- Design the last gear and output shaft of a steering servo: 0.31 N·m at stall, 30 N sideways at the tip, ±90° of travel.
- Datum: the fixed thrust face under the gear, z up the axis.
- Lower bearing: fixed spigot, 5.4 mm, z 0 to 2.85.
- Upper bearing: nylon bushing for a 6 mm journal, z 8.65 to 11.15; its underside takes upward thrust.
- Driving pinion: 11 teeth, module 0.5, 25°, shift +0.2, centre 11 mm away, z 0.9 to 5.8. A 14.6 mm wheel on the same centre turns above z 5.8.
- Angle sensor: 3.2 mm shaft with flats 2 mm apart, z 2.85 to 7.15. At mid travel the flats run parallel to the line from the axis to the pinion. It must turn without play; its clips hold about 48 N.
- Case: 17.9 mm between walls. Stops begin 4.9 mm to each side of the axis, z 5.8 to 9.35, and must act at ±95°.
- Horn: 25-tooth, 5.9 mm spline, 3.5 long, top at z 16.25; 2.6 mm screw.
- 200,000 a year.

An 11 mm centre and an 11-tooth pinion of module 0.5 call for 33 teeth. Shifted in by 0.2, the wheel is 17.3 mm across and just clears the walls. The teeth carry about 37 N, the stall torque over the pitch radius of 8.25 mm, on a 4.5 mm face.

Wheel, journals, spline and stop lug are one acetal moulding, so no joint carries the torque. The wheel is cored from both sides, to a web of 1.6 mm and a rim of about 1.3 mm, for even shrinkage.

The lower bore is 5.46 mm, for 0.06 mm of play. The lug reaches a 7.2 mm radius, well past where the stops begin. At mid travel it points away from the pinion, so between the stops it never runs into the neighbouring wheel, which turns at the same height.

The sensor slot is loose except for four small crush ribs, 0.05 mm tight a side over 1 mm. They remove the play and should push on with less force than the clips hold.

A 2.2 mm hole, 7 mm deep, takes the horn screw.

CAD program (build123d, mm):

```python
"""Output gear. Built at its height in the servo: the thrust face, z 0 in the brief, is at z 25.35 here."""

import math
from build123d import *

HIGH_SEAM = 23
DRAFT, SHORT_DRAFT = 0.5, 1  # degrees, on deep and on shallow walls
ROOT_R = 0.35
LEAD_IN = 0.3
JOURNAL_PLAY = 0.06
CLEARANCE = 0.25
STAGE_4 = (0.5, 11, 33, 25, 0.2)
THINNING = 0.03  # modules off each tooth; with the play of the bores the output has 1.5 degrees of backlash
ROOT_RISE = 0.45  # modules from the root circle to where the full round of the root meets the flanks
FACE_1 = 1
FACE_2 = 1.2
FACE_4 = 4.5
END_PLAY, TOP_PLAY = 0.05, 0.15  # at the thrust face under each gear, and at those of the top case and the bushing
WHEEL_GAP = 0.4  # between wheels that overlap, for their float and rock
PAD_H = 0.2
GEAR_1_Z = HIGH_SEAM + PAD_H + END_PLAY
GEAR_2_Z = GEAR_1_Z + FACE_1 + WHEEL_GAP
GEAR_3_Z = GEAR_2_Z + FACE_2 + WHEEL_GAP
WEB = 1.2  # places the two faces of the web, which comes out 1.6 thick
RIM_4_BORE = 12.4
SPLINE_D, SPLINE_ROOT_D, SPLINE_TEETH, SPLINE_L, SPLINE_TOP_Z = 5.9, 5.3, 25, 3.5, 41.6
HORN_HOLE_D, HORN_HOLE_DEPTH = 2.2, 7
JOURNAL_D, NECK_D, HUB_D, HUB_Z = 6, 7, 8, 25.4
BUSH_Z = 34
SLOT_PLAY, SLOT_END_ROOM = 0.25, 0.6  # at the mouth of the slot, and over the tip of the potentiometer's shaft
GRIP_X, GRIP_R, GRIP_L, GRIP_RAMP, GRIP_CRUSH = 0.85, 0.3, 1, 0.8, 0.05  # four V-shaped crush ribs in the slot grip the shaft's flats
LUG_W, LUG_R, LUG_TOP_Z = 2.5, 7.2, 33.2
SPIGOT_D = 5.4
SPIGOT_TOP_Z = 28.2
POT_SHAFT_D = 3.2
POT_FLATS = 2
POT_SHAFT_TOP_Z = 32.5


def lean(height, angle=DRAFT):
    """How far a drafted wall moves over a height."""
    return height * math.tan(math.radians(angle))


def drafted(sketch, z_from, z_to, angle=DRAFT):
    """A prism that has the sketch's size at z_from and narrows toward z_to."""
    prism = Solid.extrude(sketch.face().translate((0, 0, z_from)), (0, 0, z_to - z_from))
    return prism.draft(prism.faces().sort_by(Axis.Z)[1:-1], Plane((0, 0, z_from), z_dir=(0, 0, z_to - z_from)), angle)


def post(x, y, d, z_from, z_to, angle=SHORT_DRAFT):
    """A round boss or hole that is d across at z_from and narrows toward z_to."""
    height, plane = abs(z_to - z_from), Plane((x, y, z_from), x_dir=(1, 0, 0), z_dir=(0, 0, z_to - z_from))
    if not angle:
        return Solid.make_cylinder(d / 2, height, plane)
    return Solid.make_cone(d / 2, d / 2 - lean(height, angle), height, plane)


def lead_in(x, y, d, z, way, size=LEAD_IN):
    """The chamfer at the mouth of a hole that runs up (way 1) or down (way -1) from z."""
    return post(x, y, d + 2 * size, z, z + way * size, 45)


def rounded(hollow, z):
    """A hollow whose floor, at height z, meets its walls in a radius."""
    return hollow.fillet(ROOT_R, [e for e in hollow.edges().filter_by(Plane.XY) if abs(e.center().Z - z) < 0.01])


def recess(bore, hub, z_from, z_to):
    """The ring that is cored out of a wheel between its hub and its rim."""
    with BuildPart() as ring:
        add(post(0, 0, bore, z_from, z_to, 3))
        add(post(0, 0, hub, z_to, z_from), mode=Mode.SUBTRACT)
    return rounded(ring.solid(), z_to)


def plate(length, width, radius=0, x=0, y=0):
    """A rectangle about x, y."""
    with BuildSketch() as sketch:
        with Locations((x, y)):
            RectangleRounded(length, width, radius) if radius else Rectangle(length, width)
    return sketch.sketch


def gear_outline(module, teeth, pressure_angle, shift, tooth_at, thinning=THINNING):
    """Involute spur teeth with full round roots; one of them points toward the angle tooth_at."""
    alpha = math.radians(pressure_angle)
    pitch_r = module * teeth / 2
    base_r = pitch_r * math.cos(alpha)
    tip_r, root_r = pitch_r + module * (1 + shift), pitch_r - module * (1.25 - shift)
    half_at_base = (math.pi / 2 + 2 * shift * math.tan(alpha) - thinning) / teeth + math.tan(alpha) - alpha

    def flank(r):
        roll = math.acos(min(base_r / r, 1))
        return half_at_base - math.tan(roll) + roll

    def polar(r, angle):
        return r * math.cos(angle), r * math.sin(angle)

    foot_r = root_r + module * ROOT_RISE
    radii = [foot_r + (tip_r - foot_r) * k / 5 for k in range(6)]
    step, edges = 2 * math.pi / teeth, []
    for k in range(teeth):
        middle = math.radians(tooth_at) + k * step
        rising = [polar(r, middle - flank(r)) for r in radii]
        falling = [polar(r, middle + flank(r)) for r in reversed(radii)]
        edges += [
            Edge.make_spline([Vector(p) for p in rising]),
            Edge.make_three_point_arc(rising[-1], polar(tip_r, middle), falling[0]),
            Edge.make_spline([Vector(p) for p in falling]),
            Edge.make_three_point_arc(falling[-1], polar(root_r, middle + step / 2), polar(foot_r, middle + step - flank(foot_r))),
        ]
    return Face(Wire(edges))


def wheel(stage, toward, z, more_shift=0, more_thinning=0):
    """The wheel of a stage at height z, with a gap toward its pinion."""
    module, _, teeth, pressure_angle, shift = stage
    return gear_outline(module, teeth, pressure_angle, -shift - more_shift, toward + 180 / teeth, THINNING + more_thinning).translate((0, 0, z))


def shaft_flats(play=0):
    """The section of the potentiometer's shaft where it has its two flats."""
    with BuildSketch() as sketch:
        Circle((POT_SHAFT_D + play) / 2)
        Rectangle(2 * POT_SHAFT_D, POT_FLATS + play, mode=Mode.INTERSECT)
    return sketch.sketch


def crush_rib(top):
    """A square bar that stands on its corner in the wall of the slot, and runs out below as a ramp."""
    knee = POT_SHAFT_TOP_Z - LEAD_IN - GRIP_L
    with BuildPart() as rib:
        for z, r in ((top, GRIP_R), (knee, GRIP_R), (knee - GRIP_RAMP, GRIP_R / 4)):
            with BuildSketch(Plane.XY.offset(z)):
                RegularPolygon(r, 4)
        loft(ruled=True)
    return rib.part


top, slot_top = GEAR_3_Z + FACE_4, POT_SHAFT_TOP_Z + SLOT_END_ROOM
web_z, shoulder = SPIGOT_TOP_Z + CLEARANCE, BUSH_Z - TOP_PLAY
spline_z, bore = SPLINE_TOP_Z - SPLINE_L, SPIGOT_D + JOURNAL_PLAY
with BuildPart() as spline:
    with BuildSketch(Plane.XY.offset(spline_z)):
        step = 360 / SPLINE_TEETH
        corners = [(SPLINE_ROOT_D, -0.4), (SPLINE_D, -0.13), (SPLINE_D, 0.13), (SPLINE_ROOT_D, 0.4)]
        Polygon(*[Vector(d / 2, 0).rotate(Axis.Z, (k + part) * step) for k in range(SPLINE_TEETH) for d, part in corners], align=None)
    extrude(amount=SPLINE_L)
    add(post(0, 0, SPLINE_D - 0.4 + 2 * SPLINE_L, spline_z, SPLINE_TOP_Z, 45), mode=Mode.INTERSECT)
with BuildPart() as gear:
    # Wheel, cored from both sides
    extrude(wheel(STAGE_4, 180, GEAR_3_Z), FACE_4)
    under, over = web_z - WEB / 2, web_z + WEB - 0.2
    add([recess(RIM_4_BORE, HUB_D, GEAR_3_Z, under), recess(RIM_4_BORE, NECK_D, top, over)], mode=Mode.SUBTRACT)
    # Hub, neck, journal and spline
    add([post(0, 0, HUB_D - 2 * lean(under - GEAR_3_Z, SHORT_DRAFT), GEAR_3_Z, HUB_Z), post(0, 0, NECK_D - 2 * lean(top - over, SHORT_DRAFT), top, shoulder, DRAFT)])
    add([post(0, 0, JOURNAL_D, shoulder, spline_z, 0), spline.part])
    # Stop lug
    width = LUG_W + 2 * lean(LUG_TOP_Z - web_z)
    add(drafted(plate(LUG_R - NECK_D / 3, width, x=(LUG_R + NECK_D / 3) / 2), web_z, LUG_TOP_Z))
    # Bore for the spigot and slot for the potentiometer's shaft
    add([post(0, 0, bore, HUB_Z, web_z, 0), lead_in(0, 0, bore, HUB_Z, 1, 0.2)], mode=Mode.SUBTRACT)
    add(drafted(shaft_flats(SLOT_PLAY), web_z, slot_top), mode=Mode.SUBTRACT)
    # Crush ribs: they take the shaft without play, and with less push than the potentiometer's hooks hold
    rib = crush_rib(slot_top)
    with GridLocations(2 * GRIP_X, POT_FLATS + 2 * (GRIP_R - GRIP_CRUSH), 2, 2):
        add(rib)
    add([post(0, 0, HORN_HOLE_D, SPLINE_TOP_Z, SPLINE_TOP_Z - HORN_HOLE_DEPTH, DRAFT), lead_in(0, 0, HORN_HOLE_D, SPLINE_TOP_Z, -1, 0.2)], mode=Mode.SUBTRACT)

result = gear.part
```
